The right hand of a small toy robot has to look able to grip, and turn endlessly about the forearm's axis while staying where a child leaves it. From the wrist face, the split forearm offers a 4.6 mm bore for 2.0 mm, its last 0.3 mm opening to 5.2 mm, then a 6.4 mm chamber for 1.7 mm, then a 4.2 mm bore for 1.4 mm, all on one axis and open until its halves are closed, and a 2.5 × 1 mm O-ring in the last bore is to give the friction. Expect a 90 N pull on the hand, or on any finger that can be gripped, and a need for 200,000 a year.

Because the forearm closes round it, the wrist can be a plain headed peg in one piece with the hand. The peg is 4.4 mm, and 90 N over its 15.2 mm² gives 6 MPa. Its 6.2 mm head fills the chamber with 0.2 mm of play. Beyond it a 2.6 mm stub carries the O-ring, whose 1 mm cord is left 0.8 mm of room.

Nylon suits thin fingers that get bent and pulled. Two fingers and a thumb are enough to read as a hand at this size. The finger bones taper to 2.7 mm across, so a 90 N pull straight along one gives 90/5.7 = 16 MPa. But the tip lies 2.6 mm out of line with the first bone's thin end, and a pull there adds 90 × 2.6/1.93 = 121 MPa of bending, well over the 45 MPa or so at which moist nylon yields. The finger then straightens until the lever is down to 45 × 2.7³/6/90 = 1.6 mm, and holds: it stays on, but bent out of shape. The fingers curl 3.2 mm toward the palm, and the mould's parting follows that curl and the thumb.

The palm is dished almost to the hand's middle plane, which keeps the nylon there under 4 mm thick and limits sink marks. Two raised plates decorate the back.

The part in FreeCAD (millimetres):

```python
"""Right hand."""

import math
import FreeCAD as App
import Part
from FreeCAD import Vector

DRAFT, CORE_DRAFT = 1, 2  # degrees: on the block that trims the palm; on the palm's sides
LEAD = 0.3
PLAY = 0.1
WRIST_PEG, WRIST_HEAD, WRIST_STUB = (4.4, 2.1), (6.2, 1.5), (2.6, 1.4)  # diameter and length; 90 N gives 6 MPa in the peg and 13 under the head, which bears on a ring from 5.2 to 6 across
PALM = ((-12.4, -2.6, 3, 0.7, 2.6), (-11.6, -4.1, 4.6, 1.6, 2.8), (-9, -5.2, 5.8, 2.3, 2.8), (-5, -5.5, 6.1, 2.9, 2.8), (-2, -4.9, 5.2, 3.1, 2.6), (0.3, -3.9, 3.9, 3, 2.4))
HAND_PLATES, HAND_PLATE_Y = [(7.6, 8.4, 0.4), (4.6, 5.4, 0.8)], -6.2
PALM_HOLLOW, PALM_HOLLOW_AT = (4.5, 5, 4.1), (0.2, -6, 4.2)
FINGER_CURL, FINGER_R = [(-10.5, 0), (-14.8, -0.6), (-18, -1.7), (-20.8, -3.2)], 1.45  # joints, along and toward the palm
FINGERS = [(2.2, 2.3, 2.3, 2.2), (-2.4, -2.7, -2.9, -2.9)]
THUMB = [(4, -4, 0), (8.4, -4.5, 0), (11, -7.7, -0.8), (12, -11.2, -2)]


def spline(points, first, last):
    """A cubic spline through the points at even parameters, with the given end derivatives."""
    n = len(points) - 1
    slopes = [first] + [Vector() for _ in range(n - 1)] + [last]
    for _ in range(40):
        for i in range(1, n):
            slopes[i] = ((points[i + 1] - points[i - 1]) * 3 - slopes[i - 1] - slopes[i + 1]) * 0.25
    poles = [points[0], points[0] + first * (1 / 3)]
    for i in range(1, n):
        poles.append(points[i] * 2 - points[i + 1] + (slopes[i] * 2 + slopes[i + 1]) * (1 / 3))
    poles += [points[n] - last * (1 / 3), points[n]]
    curve = Part.BSplineCurve()
    curve.buildFromPolesMultsKnots(poles, [4] + [1] * (n - 1) + [4], [float(k) for k in range(n + 1)], False, 3)
    return curve.toShape()


def arch(y, x0, x1, high, n):
    """Half section at y, from x0 to x1 on the parting plane. n: 2 is an ellipse, 6 nearly square. Its sides lean in by the draft."""
    middle, half = (x0 + x1) / 2, (x1 - x0) / 2
    lean = min(math.tan(math.radians(CORE_DRAFT)) * high, half / 2)
    fine = []
    for k in range(401):
        turn = k * math.pi / 400
        rise = math.sin(turn) ** (2 / n) if 0 < k < 400 else 0
        fine.append(Vector(middle + (half - lean * rise) * math.copysign(abs(math.cos(turn)) ** (2 / n), math.cos(turn)), y, high * rise))
    run = [0]
    for a, b in zip(fine, fine[1:]):
        run.append(run[-1] + (b - a).Length)
    points = [fine[0]]
    for k in range(1, 16):
        s = run[-1] * k / 16
        i = max(j for j, r in enumerate(run) if r <= s)
        points.append(fine[i] + (fine[i + 1] - fine[i]) * ((s - run[i]) / (run[i + 1] - run[i])))
    points.append(fine[-1])
    ways = [Vector(-lean, 0, way * high).normalize() * (run[-1] / 16) for way in (1, -1)]
    return spline(points, *ways)


def even(rows, count):
    """Rows at even steps, on curves that pass through the given ones and never overshoot them."""
    steps = [math.hypot(b[0] - a[0], max(abs(v - u) for u, v in zip(a[1:4], b[1:4]))) for a, b in zip(rows, rows[1:])]
    rates = [[(v - u) / h for u, v in zip(a, b)] for a, b, h in zip(rows, rows[1:], steps)]
    slopes = [rates[0], *([2 * p * q / (p + q) if p * q > 0 else 0 for p, q in zip(a, b)] for a, b in zip(rates, rates[1:])), rates[-1]]
    out = []
    for i in range(count):
        s, k = i * sum(steps) / (count - 1), 0
        while k < len(steps) - 1 and s > steps[k]:
            s, k = s - steps[k], k + 1
        t, h = s / steps[k], steps[k]
        out.append([(1 + 2 * t) * (1 - t) ** 2 * a + t * (1 - t) ** 2 * h * p + t * t * (3 - 2 * t) * b + t * t * (t - 1) * h * q
                    for a, b, p, q in zip(rows[k], rows[k + 1], slopes[k], slopes[k + 1])])
    return out


def sunk(rows, depth):
    """The rows of the surface that lies depth under theirs (over it, if negative): the path of a ball rolled along them."""
    fine, out = even(rows, 600), []
    low, high, way = fine[0][0], fine[-1][0], math.copysign(1, depth)
    for row in fine[::10] + fine[-1:]:
        y = low + depth + (row[0] - low) * (high - low - 2 * depth) / (high - low)
        near = [(r, math.sqrt(max(depth ** 2 - (r[0] - y) ** 2, 0))) for r in fine if abs(r[0] - y) <= abs(depth) + 1e-9]
        sizes = [out_way * way * min(out_way * way * r[i] - reach for r, reach in near) for i, out_way in ((1, -1), (2, 1), (3, 1))]
        out.append([y, *sizes, row[4]])
    return out


def body(rows, depth=0, count=22):
    """A smooth half body on the parting plane, lofted through rows (y, x0, x1, height, n) or (y, half width, height, n)."""
    rows = [r if len(r) == 5 else (r[0], -r[1], *r[1:]) for r in rows]
    sections = [Part.Wire([arch(*r)]) for r in even(sunk(rows, depth) if depth else rows, count)]
    skin = Part.makeLoft(sections, False, False, False, 8).Faces[0]
    ends, sides = [], []
    for e in skin.Edges:
        flat = abs(e.Vertexes[0].Y - e.Vertexes[-1].Y) < 0.01
        (ends if flat else sides).append(e)
    chords = [Part.makeLine(e.Vertexes[0].Point, e.Vertexes[-1].Point) for e in ends]
    base = Part.Face(Part.Wire([sides[0], chords[0], sides[1], chords[1]]))
    caps = [Part.Face(Part.Wire([end, chord])) for end, chord in zip(ends, chords)]
    shell = Part.Compound([skin, base] + caps)
    shell.sewShape()
    return Part.makeSolid(shell.Shells[0])


def pad(x0, x1, y0, y1, z0, z1, draft=DRAFT):
    """A block or core with its corners at z0 as given, drawn in by the draft toward z1."""
    shrink = abs(z1 - z0) * math.tan(math.radians(draft))
    wires = []
    for s, z in ((0, z0), (shrink, z1)):
        corners = [Vector(x0 + s, y0 + s, z), Vector(x1 - s, y0 + s, z), Vector(x1 - s, y1 - s, z), Vector(x0 + s, y1 - s, z)]
        wires.append(Part.makePolygon(corners + corners[:1]))
    return Part.makeLoft(wires, True, True)


def turned(points):
    """A solid of revolution from (radius, place along the axis) points, about Y."""
    corners = [Vector(0, along, -radius) for radius, along in points]
    return Part.Face(Part.makePolygon(corners + corners[:1])).revolve(Vector(0, 0, 0), Vector(0, 1, 0), 360)


def ellipsoid(at, a, b, c):
    stretch = App.Matrix(a, 0, 0, 0, 0, b, 0, 0, 0, 0, c, 0, 0, 0, 0, 1)
    return Part.makeSphere(1).transformGeometry(stretch).translated(Vector(*at))


def ball(at, d, pole, seam):
    sphere = Part.makeSphere(d / 2)
    sphere.Placement = App.Placement(at, App.Rotation(seam, pole.cross(seam), pole, "ZXY"))
    return sphere


def relief(skin, wide, tall, high=30):
    """What of the skin lies over the flat shape."""
    prism = Part.makeBox(wide, tall, high, Vector(-wide / 2, HAND_PLATE_Y - tall / 2, -1))
    prism = prism.makeFillet(wide / 3, [e for e in prism.Edges if e.BoundBox.ZLength > high / 2])
    return skin.common(prism)


def digit(joints, r):
    """A finger: a bone from joint to joint, and a knuckle at each."""
    joints = [Vector(*j) for j in joints]
    parts = []
    for a, b in zip(joints, joints[1:]):
        parts.append(Part.makeCone(r, r - 0.1, (b - a).Length, a, b - a))
        parts.append(ball(b, 2 * r + 0.3, b - a, (b - a).cross(Vector(0, 0, 1))))
    return parts[0].multiFuse(parts[1:])


def make_left_hand():
    """Origin at the wrist, X toward the thumb, Z out of the palm."""
    (d, long), (head, thick), (stub, high) = WRIST_PEG, WRIST_HEAD, WRIST_STUB
    top = long + thick
    palm = body(PALM, count=14)
    trim = pad(-9, 9, -15, -PLAY, 0, 6)

    back = palm
    for wide, tall, proud in HAND_PLATES:
        back = back.fuse(relief(body(PALM, -proud, 14), wide, tall))
    back = back.common(trim)

    hand = palm.common(trim)
    hand = hand.fuse(back.mirror(Vector(0, 0, 0), Vector(0, 0, 1)))
    hand = hand.cut(ellipsoid(PALM_HOLLOW_AT, *PALM_HOLLOW))
    digits = [digit([(x, y, -z) for x, (y, z) in zip(across, FINGER_CURL)], FINGER_R) for across in FINGERS]
    digits.append(digit([(x, y, -z) for x, y, z in THUMB], FINGER_R + 0.2))
    peg = turned([(0, -1), (d / 2, -1), (d / 2, long - LEAD), (d / 2 + LEAD, long), (head / 2 - 0.1, long), (head / 2, long + 0.1), (head / 2, top - LEAD), (head / 2 - LEAD, top),
                  (stub / 2, top), (stub / 2, top + high - LEAD), (stub / 2 - LEAD, top + high), (0, top + high)])
    return hand.multiFuse(digits + [peg]).removeSplitter()


result = make_left_hand().mirror(Vector(0, 0, 0), Vector(1, 0, 0))
Part.show(result)
```
